Two upright aluminium frames form the sides of a battery bay under a small rover. Spacer beams hold them apart and tie them to a horizontal plate. One beam design serves in all four places, so eight are needed a year.

Requirements, from the beam's middle and the face that touches the plate:

- The frames' inner faces are 72 mm apart.
- Each frame is 3 mm thick and takes one 2.9 x 13 mm screw, 5 mm from the plate's face.
- The plate is 2 mm thick. Two 2.9 x 9.5 mm screws come through it, 30 mm to either side of the middle.
- Along the robot, the frame screws lie 7 mm from the line of the plate screws.
- In a drifting landing a beam is pushed or pulled lengthwise with up to 75 N.
- Two of the beams also carry one end of the battery, 25 N at most.

Screws enter this beam from two directions near the same corner, and that sets its section. The 7 mm offset leaves 4.7 mm of nylon between the two pilot holes. With 3.5 mm from each hole's axis to the nearest side, the beam is 14 mm wide. It is 10 mm high, which puts the frame screws at mid height.

I print it in PA12 powder. The screws form their own threads in 2.3 mm pilots, so there are no inserts to fit. The end pilots are 11.5 mm deep for the 10 mm of screw that enters.

Two windows, 8 x 20.5 mm, lighten the middle. They stop 2.5 mm short of the end pilots and leave two walls of 3 x 10 mm. At 75 N these see 75 / 60 = 1.3 MPa. The frame screws pull 3.5 mm off the beam's middle line, which with a second moment of 1860 mm^4 adds 75 x 3.5 x 7 / 1860 = 1.0 MPa of bending. The battery's 25 N, taken at mid-span on a section modulus of 100 mm^3, adds 25 x 72 / 4 / 100 = 4.5 MPa. That is under 7 MPa in all, and printed PA12 bears about 45, so strength is no concern and the screws govern the size.

The model, in CadQuery:

```python
"""Cross beam. Holds the two frames (keels) apart and ties them to a plate; y runs from frame to frame, and z = 0 is the face that touches the plate"""

import cadquery as cq

PILOT, PILOT_DEPTH = 2.3, 9  # for 2.9 thread-forming screws
KEEL_Y = 36
BEAM_W, BEAM_H, BEAM_OFF, BEAM_SCREW_Y = 14, 10, 3.5, 30


def windows(*spans, radius=2.5):
    """Rounded windows, each from x0 to x1 and y0 to y1."""
    cutter = cq.Workplane("XY")
    for x0, x1, y0, y1 in spans:
        window = (
            cq.Workplane("XY")
            .center((x0 + x1) / 2, (y0 + y1) / 2)
            .rect(abs(x1 - x0), abs(y1 - y0))
            .extrude(BEAM_H)
            .edges("|Z")
            .fillet(radius)
        )
        cutter = cutter.add(window)
    return cutter.combine()


def bore(side, diameter, depth):
    """A hole that enters the beam from its end on the given side."""
    return (
        cq.Workplane("XZ", origin=(BEAM_OFF, side * KEEL_Y, BEAM_H / 2))
        .circle(diameter / 2)
        .extrude(side * depth)
    )


screw_holes = (
    cq.Workplane("XY")
    .pushPoints([(-BEAM_OFF, y) for y in (-BEAM_SCREW_Y, BEAM_SCREW_Y)])
    .circle(PILOT / 2)
    .extrude(BEAM_H)
)

beam = (
    cq.Workplane("XY")
    .box(BEAM_W, 2 * KEEL_Y, BEAM_H, centered=(True, True, False))
    .cut(screw_holes)
    .cut(windows((-4, 4, -22, -1.5), (-4, 4, 1.5, 22)))
)
for side in (-1, 1):
    beam = beam.cut(bore(side, PILOT, PILOT_DEPTH + 2.5))

result = beam
```
